This plate bolts an upright welding bracket to a table with a grid of holes. The datum is the bracket's outer lower corner: x from the side plate's outer face, y from the back plate's outer face.

- The side plate fills x 0 to 15 mm and the back plate y 0 to 15 mm; both are welded to this one. The bracket may reach x 80 and y 180 mm.
- Two lock bolts hold it in bores 100 mm apart in one row. Shank 27.95 mm, collar 40 mm, grip 29.1 to 31 mm, including the 15 mm table.
- Rows are 50 mm apart. The side face must stand 50 mm from the bolts' row, and the back face must be able to stand 50 mm from the nearer bolt.
- A clamp on the bracket tips it forwards or backwards with 472 Nm; allow 4.7 kN on one bolt.
- Spatter and heat.
- 800 a year.

Two bolts 100 mm apart, with a little room to adjust, call for a slot and not two holes. Its end centres are 110 mm apart, at y 40 and 150 mm, so the bracket can slide 10 mm. Pushed home against the far bolt, it has its back face exactly 50 mm from the near one. The slot's line lies at x 50 mm, which puts the side face on the grid.

The plate is 60 x 160 mm. At the near end of the slot a bolt's collar still clears the back plate by 5 mm.

S355 plate, 15 mm thick, suits the bolts' grip. Beside the slot 32 mm of width remains. With 4.7 kN acting 35 mm from the back plate, it bends at about 140 N/mm², well under the 355 yield.

The plate is laser cut and welded into the bracket, which is stress relieved; then it is milled square. The slot has a 1 mm chamfer on the sole side and 2 mm on the other. It is blackened with the bracket.

The model, in build123d:

```python
"""Angle foot. Its slot, 110 between centres, takes two bolts in one row of bores.

Drawn sole up, with x from the side plate's outer face and y 0 at the plate's middle, 95 mm from the back plate's outer face.
"""

from build123d import *

BORE, PITCH, PLATE, SINK = 28, 100, 15, 1
BALL_SEAT = 2  # chamfer on the slot's upper side; the table's bores have the same below, where the bolts' balls lock
STEP, MARGIN = PITCH / 2, PITCH / 4
SWING = PITCH + MARGIN  # radius of the side plate's rounded edge, which sets this plate's length
ANGLE_W = 75
ANGLE_FOOT = STEP + SWING


def slot(start, end):
    """Cuts a slot for the bolts into the open sketch."""
    return SlotCenterPoint((Vector(start) + Vector(end)) / 2, end, BORE, mode=Mode.SUBTRACT)


def sink(plate):
    """Chamfers the slot of the open plate: SINK on the sole side, BALL_SEAT on the upper side, where the bolts go in."""
    for side, size in (-1, SINK), (0, BALL_SEAT):
        chamfer(plate.faces().sort_by(Axis.Z)[side].inner_wires().edges(), size)


length = ANGLE_FOOT - PLATE
travel = length / 2 - MARGIN
with BuildPart() as p:
    with BuildSketch():
        with Locations(((ANGLE_W + PLATE) / 2, 0)):
            Rectangle(ANGLE_W - PLATE, length)
        slot((STEP, -travel), (STEP, travel))
    extrude(amount=PLATE)
    sink(p)

result = p.part
```
